This small clutch ring makes a micrometer's ratchet slip at a set torque. Lengths start at the tooth crests of the fixed stem that it meshes with and run toward the spring.

1. Stem: six face teeth between 4.8 and 6.44 mm diameter. The spaces are parallel and 0.35 mm deep, with a 1.45 mm floor, one steep flank and one at 30 degrees.
2. Knob round it: 6.5 mm bore up to 2.05 mm, then a hexagonal hole, 5.5 mm across flats. The knob drives the ring, which must slide freely.
3. Spring: 5.2 mm outside, 0.4 mm wire, 2.4 N when 3.7 mm long. Its far end rests at 7.75 mm.
4. A fixed 3.4 mm pin runs through the middle.
5. Slip at about 8 N mm on closing, none on opening, with several clicks per measurement for years.

Yearly quantity: 4,000.

Clicking teeth wear, so the ring is case-hardening steel 16MnCr5: turned, its teeth and hexagon milled, then hardened and tumbled.

The teeth mirror the stem's: six, 0.35 mm high, with a 30 degree flank that rides up against the spring and a steep one that drives on opening. Each space is parallel, so a cutter makes it in a straight pass. A 4.8 mm counterbore, 0.9 mm deep, keeps the contact in the same outer band as on the stem.

The front is round, 6.3 mm across and 1.8 mm long. Engaged, its back stands 0.6 mm from the knob's hexagon, enough for the 0.35 mm lift. Behind it a hexagon, 5.38 mm across flats, slides in the knob with 0.12 mm of play.

The overall length of 4.4 mm puts the rear face at 4.05 mm, which leaves the spring its 3.7 mm. The 3.6 mm bore clears the pin.

The part in FreeCAD (millimetres):

```python
"""Toothed bush. z = 0 is at its own tooth crests, which engaged lie 0.35 before the brief's datum; the spring is toward -z."""

from math import cos, radians, sin, tan

import FreeCAD as App
import Part
from FreeCAD import Vector

RECESS_D = 4.8
RECESS_DEEP = 0.9
TEETH = 6
TOOTH_H = 0.35
TOOTH_GAP = 1.45
RAMP = 30
RING_D = 6.3
RING_L = 4.4
RING_STEP = 1.8
RING_BORE = 3.6
CUP_D = 7.5
HEX_AF = 5.5
HEX_PLAY = 0.12


def tooth_space():
    """The space before one face tooth, under z = 0: a steep flank on the x axis, a floor and a ramp."""
    ramp_top = TOOTH_GAP + TOOTH_H / tan(radians(RAMP))
    profile = Part.makePolygon([
        Vector(0, 0, 0),
        Vector(0, -ramp_top, 0),
        Vector(0, -TOOTH_GAP, -TOOTH_H),
        Vector(0, 0, -TOOTH_H),
        Vector(0, 0, 0),
    ])
    return Part.Face(profile).extrude(Vector(CUP_D, 0, 0))


space = tooth_space()
hex_r = (HEX_AF - HEX_PLAY) / cos(radians(30)) / 2
corners = [
    Vector(hex_r * cos(radians(60 * i)), hex_r * sin(radians(60 * i)), -RING_L)
    for i in range(6)
]
shank = Part.Face(Part.makePolygon(corners + corners[:1])).extrude(Vector(0, 0, RING_L))
bush = Part.makeCylinder(RING_D / 2, RING_STEP, Vector(0, 0, -RING_STEP)).fuse(shank)
bush = bush.cut(Part.makeCylinder(RING_BORE / 2, RING_L, Vector(0, 0, -RING_L)))
bush = bush.cut(Part.makeCylinder(RECESS_D / 2, RECESS_DEEP, Vector(0, 0, -RECESS_DEEP)))
for i in range(TEETH):
    bush = bush.cut(space.rotated(Vector(0, 0, 0), Vector(0, 0, 1), i * 360 / TEETH))

result = bush.removeSplitter()
Part.show(result)
```
